- Needed: 4,000 a year, two on each robot arm.
- Purpose: hide a ring of screws where an arm tube meets a joint housing, and leave a smooth shape for people to touch.
- Heights are from the housing's end face, which is 116 mm across.
- A boss of 110 mm rises to 3 mm. On it lies a disc of 111 mm, from 3 to 11 mm.
- Twelve screw heads, 7 mm across on a 102 mm circle, reach 15 mm.
- Above the disc runs a painted tube of 90 mm.
- The part is on the tube before the tube's ends are fitted. It must slide well clear for a key to reach the screws, then go home by hand and stay there.
- It carries no load but knocks and hands. Oil mist and splashes reach it.

It has to stretch over a tube, slide and snap, which asks for an elastomer. Injection-moulded TPU does this and resists rubbing.

The inside is 111.1 mm, a free fit over the disc. Near its foot a barb closes to 110.1 mm and catches under the disc's edge, 0.45 mm a side behind its rim. That is small enough to push over by hand and to strip off the mould's core.

Above the screw heads the wall slopes in to a lip of 88 mm. On the 90 mm tube the lip is stretched by 2.3 %, so it closes against the paint yet still slides.

The outside starts at 116.2 mm, in line with the housing, and draws in slightly for release. At 15.5 mm it rounds over into a cone that ends at 94 mm across, 27 mm up. The cone's wall is 2.2 to 2.8 mm, even enough to cool without sink marks.

The part in CadQuery (millimetres):

```python
"""Collar. Hides the flange's screws; its barb snaps behind the flange, and its lip is stretched over the tube."""

import cadquery as cq

D = 116
BOSS_H = 3
UPPER_D = 90
TUBE_FLANGE_D = 111
TUBE_FLANGE_TOP = 11
TUBE_SCREW = (4, 16)
COLLAR_H, COLLAR_KNEE, COLLAR_TOP_D, COLLAR_BARB, COLLAR_LIP_D = 27, 15.5, 94, 0.45, 88

inside, heads = TUBE_FLANGE_D / 2 + 0.05, TUBE_FLANGE_TOP + TUBE_SCREW[0] + 0.4
barb = TUBE_FLANGE_D / 2 - COLLAR_BARB
knee = (D / 2 - 0.2, COLLAR_KNEE)

collar_profile = (
    cq.Sketch()
    .polygon([
        (inside, 0), (D / 2 + 0.1, 0), knee, (COLLAR_TOP_D / 2, COLLAR_H), (COLLAR_LIP_D / 2, COLLAR_H),
        (COLLAR_LIP_D / 2 + 0.05, COLLAR_H - 0.8), (UPPER_D / 2 + 0.05, COLLAR_H - 2), (inside - 0.7, heads), (inside, heads - 1),
        (inside, BOSS_H), (barb, BOSS_H - 0.1), (barb, BOSS_H - 1), (inside, 0),
    ])
    .vertices(cq.selectors.NearestToPointSelector((*knee, 0)))
    .fillet(5)
    .reset()
)

result = cq.Workplane("XZ").placeSketch(collar_profile).revolve(360, (0, 0, 0), (0, 1, 0))
```
